When a pool cleaner is lifted out, its water should run out through the floor. While the pump runs, the same openings must stay shut. Please design the valve's closing piece.

Datum: midway between the two fixing screws, on the floor's flat underside, with x toward the openings. Seven slots, each 4.5 mm wide and 27 long, are centred at x 12 to 51, 6.5 apart. The screws are 3.5 mm, 16 apart across x. A strip 11 mm wide and 34 long clamps the piece at the screws.

The pump draws 0.05 bar through the closed slots. Opening has to work by the water's own weight, from a depth of some 20 mm. Sand, chlorine and sun. Four go into each cleaner, so 80,000 a year.

The water's weight is a small force: 20 mm of it on the slots' 850 mm² gives about 0.2 N. A hinged plate would need a pin that sand can jam, so I let a rubber sheet be its own hinge. It is clamped at one end, and the 53 mm beyond the strip bends down under the water and is drawn back by suction.

EPDM stands chlorine and sun. The sheet is 1.5 mm thick: limp enough to open, and stiff enough not to be drawn into slots 4.5 mm wide.

The piece is 64 x 34 mm. It covers the last slot by 5 mm and the slots' ends by 3.5 mm, which is its sealing edge. The corners are rounded to 3 mm, and two 4 mm holes clear the screws.

It is flat throughout, so a simple cutting die makes it from sheet and no rubber mould is needed.

The model, in build123d:

```python
"""Drain flap. Z runs up from its lower face, so the floor's underside, the brief's datum, lies at Z = RUBBER_T."""

import functools
import math
from build123d import *

DRAIN_L = 64
DRAIN_W = 34
DRAIN_PITCH = 16
STRIP_W = 11
RUBBER_T = 1.5
RUBBER_HOLE_D = 4
CUT = Mode.SUBTRACT


def outline(points, plane=Plane.XY):
    """A face through the corners (u, v), or (u, v, radius) where they are rounded."""
    face = Face(Wire.make_polygon([p[:2] for p in points]))
    for p in points:
        if len(p) > 2 and p[2] > 0:
            face = face.fillet_2d(p[2], [min(face.vertices(), key=lambda v: math.dist((v.X, v.Y), p[:2]))])
    return plane.location * face


DRAIN_CORNERS = [(x - STRIP_W / 2, s * DRAIN_W / 2, 3) for x, s in ((0, -1), (DRAIN_L, -1), (DRAIN_L, 1), (0, 1))]


@functools.cache
def make_drain_flap():
    with BuildPart() as flap:
        with BuildSketch():
            add(outline(DRAIN_CORNERS))
            with GridLocations(1, DRAIN_PITCH, 1, 2):
                Circle(RUBBER_HOLE_D / 2, mode=CUT)
        extrude(amount=RUBBER_T)
    return flap.part


result = make_drain_flap()
```
